Two of these hang the door of a small wall box, 121 mm apart; that makes 40,000 a year. The door weighs about 0.5 kg, swings 182.5° to the left, and goes on after the box is painted.

Measured from the hinge axis, door shut:
- The side wall's inner face is 2.9 mm to the inside. The wall has a notch 16.9 mm high, open to the front and ending 4.6 mm behind the axis.
- The door's flange has a bar to turn on: 14 mm high, 5.3 mm fore and aft and centred on the axis, 1.2 mm thick, from 0.8 mm outside the axis to 0.4 inside.
- Just in front of the bar is a slot 17.3 mm high, from 2.65 to 4.6 mm ahead of the axis.
- The door must not sag or come off, and no loose pin is wanted.

With a bar already on the door, a strip curled round it makes the whole hinge. I stamp it from 1.5 mm S355, 16.5 mm wide, which leaves 0.2 mm each side in the wall's notch and 0.4 in the door's slot.

The bar's corners reach √(2.65² + 0.8²) = 2.77 mm from the axis, so a curl of 2.9 mm inside radius holds it with little play. That radius also brings the leaf flat against the wall's inner face. The leaf is 17 mm long, and 12.4 mm of it lies on solid wall behind the notch for welding.

The slot travels round the curl as the door opens and ends 272.5° from the leaf. I carry the curl on to 305°. A closed curl could not take the bar, so it is stamped open at 155° with a straight tail, and closed once the door hangs on it. The curl also has a 3.2 mm hole.

The model, in FreeCAD:

```python
"""Hinge, its curl closed as on the hung door.

x runs forward from the leaf's rear end, y up from mid-height, z outward; the leaf's face at z = 1.5 lies on the wall.
The hinge axis is at x = 17, z = 4.4.
"""

from math import cos, radians, sin

import FreeCAD as App
import Part
from FreeCAD import Vector

HINGE_T = 1.5
HINGE_W = 16.5
HINGE_R = 2.9
HINGE_LEAF = 17
HINGE_CURL = 305
HINGE_HOLE_D = 3.2
HINGE_HOLE_ANGLE = 160


def curl_point(radius, angle):
    """Point of the curl's section, at that angle round from the leaf's end."""
    a = radians(angle)
    return Vector(HINGE_LEAF + radius * sin(a), -HINGE_W / 2, HINGE_R + HINGE_T - radius * cos(a))


# the leaf and its curl
rear_outer = Vector(0, -HINGE_W / 2, 0)
rear_inner = Vector(0, -HINGE_W / 2, HINGE_T)
front_outer = Vector(HINGE_LEAF, -HINGE_W / 2, 0)
front_inner = Vector(HINGE_LEAF, -HINGE_W / 2, HINGE_T)
end_outer = curl_point(HINGE_R + HINGE_T, HINGE_CURL)
end_inner = curl_point(HINGE_R, HINGE_CURL)

section = Part.Wire([
    Part.LineSegment(rear_outer, front_outer).toShape(),
    Part.Arc(front_outer, curl_point(HINGE_R + HINGE_T, HINGE_CURL / 2), end_outer).toShape(),
    Part.LineSegment(end_outer, end_inner).toShape(),
    Part.Arc(end_inner, curl_point(HINGE_R, HINGE_CURL / 2), front_inner).toShape(),
    Part.LineSegment(front_inner, rear_inner).toShape(),
    Part.LineSegment(rear_inner, rear_outer).toShape(),
])
hinge = Part.Face(section).extrude(Vector(0, HINGE_W, 0))

# pierced flat, it flares in the curl
tilt = radians(180 - HINGE_HOLE_ANGLE)
hole = Part.makeCone(
    HINGE_HOLE_D / 4,
    HINGE_HOLE_D * 0.75,
    2 * HINGE_R + HINGE_T,
    Vector(HINGE_LEAF, 0, HINGE_R + HINGE_T),
    Vector(sin(tilt), 0, cos(tilt)),
)

result = hinge.cut(hole)
Part.show(result)
```
